- Senses the height of a floating table top and works an air valve with a quarter of that motion.
- Datum: the axis of a fixed 4 mm pin, held across a slot 10.6 mm wide.
- Plunger: a 3 mm tip pushes up from below, 18 mm from the datum. At the set height the tip is 5 mm below the pin's axis.
- An M6 height screw, locked by a nut, must stand upright at the far end and touch the table's underside, 25 mm above the datum.
- The table falls 10 mm and rises 9 mm. When it is lifted away, the lever must stop by itself against the slot's floor, 6.2 mm below the datum.
- Plunger force: up to 50 N.
- Indoor air. 900 are needed a year.

A quarter of the motion at 18 mm needs an arm of 72 mm, so that is where the M6 thread goes. The plunger's tip lies 5 mm below the pin's axis, which suits a 10 mm square bar with its pivot hole in the middle. The same width leaves 0.3 mm a side in the slot.

The bar runs 8 mm past the screw and 6 mm behind the pin. That short tail is the stop: with the table gone, it turns down onto the slot's floor after about 13°. The screw has then risen about 16 mm, well past the table's 9 mm.

Strength is no issue. 50 N at the plunger is 12.5 N at the screw, and 12.5 x 54 / 167 = 4 MPa. So 6061-T6 does, sawn from stock square bar to 86 mm, with a 4.1 mm pivot hole and one tapped hole. Anodising limits wear.

The part in CadQuery (millimetres):

```python
"""Valve lever."""

import cadquery as cq

PIN_EYE = 4.1
LEVER_S = 10
LEVER_TAIL = 6
LEVER_ARM = 72
LEVER_END = 8
HEIGHT_SCREW = 6

lever = (
    cq.Workplane("XY", origin=(-LEVER_ARM - LEVER_END, 0, 0))
    .box(LEVER_TAIL + LEVER_ARM + LEVER_END, LEVER_S, LEVER_S, centered=(False, True, True))
)
pin_eye = cq.Workplane("XZ").circle(PIN_EYE / 2).extrude(LEVER_S, both=True)
height_screw = (
    cq.Workplane("XY")
    .center(-LEVER_ARM, 0)
    .circle(HEIGHT_SCREW / 2)
    .extrude(LEVER_S, both=True)
)

result = lever.cut(pin_eye).cut(height_screw)
```
